When a robot backs into its charging dock, a sprung contact 10 mm across presses on this piece and passes up to 30 A at 48 V. Three sit side by side, 44 mm apart, on an insulating block whose top edge is 30 mm above the contacts' centre line; a cover in front leaves a slot 36 mm high, centred on that line. The contact may land 8 mm to either side and 5 mm high or low, the cable lug takes an M4 screw and must be out of reach behind the cover, and 900 pieces are needed a year.

The contact needs a smooth landing zone, so the fixings go above and below it. Two countersunk M4 screws 30 mm apart leave 21 mm of clear height between their heads, against the 20 the contact can cover. A width of 30 mm gives it 2 mm to spare at each side and keeps 14 mm between neighbours.

The pad is 72 mm high. Its upper end stands 15 mm above the block, with an M4 thread 37 mm above the centre line. The lug is screwed on there from behind, well above the slot in the cover.

Copper 5 mm thick gives that thread enough depth and takes the countersinks. For 30 A alone far less would do. The piece is laser cut, and silvered because a bare copper face would tarnish and heat at the contact.

The part in build123d (millimetres):

```python
"""Charge pad. The origin is on its back, on the contacts' centre line; -y is up, and the contact lands on the face at z = 5."""

from build123d import *

CHARGE_PAD = (30, 54)
CHARGE_PAD_T = 5
CHARGE_TAB, CHARGE_LUG = 18, 37  # a pad stands on above its block, with the lug on its back
CLEAR = {3: 3.4, 4: 4.5, 5: 5.5, 6: 6.6, 8: 9, 10: 11}  # ISO 273 medium
SUNK = {4: 9, 5: 11.2, 6: 13.5, 8: 18}


def square(dx, dy, about=(0, 0)):
    """The corners of a bolt pattern; two points where one side is 0."""
    return sorted({(about[0] + i * dx / 2, about[1] + j * dy / 2) for i in (-1, 1) for j in (-1, 1)})


def at(points, z, turn=Rot()):
    return [Pos(x, y, z) * turn for x, y in points]


def punch(points, d):
    """Round holes in the sketch in hand."""
    with Locations(*points):
        Circle(d / 2, mode=Mode.SUBTRACT)


def countersink(points, d, z, turn=Rot()):
    """Holes in the part in hand for countersunk screws to ISO 10642."""
    with Locations(*at(points, z, turn)):
        CounterSinkHole(CLEAR[d] / 2, SUNK[d] / 2, counter_sink_angle=90)


CHARGE_PAD_BOLTS = square(0, 30)

with BuildPart() as contact:
    with BuildSketch():
        with Locations((0, -CHARGE_TAB / 2)):
            RectangleRounded(CHARGE_PAD[0], CHARGE_PAD[1] + CHARGE_TAB, 3)
        punch([(0, -CHARGE_LUG)], 4)
    extrude(amount=CHARGE_PAD_T)
    countersink(CHARGE_PAD_BOLTS, 4, CHARGE_PAD_T)

result = contact.part
```
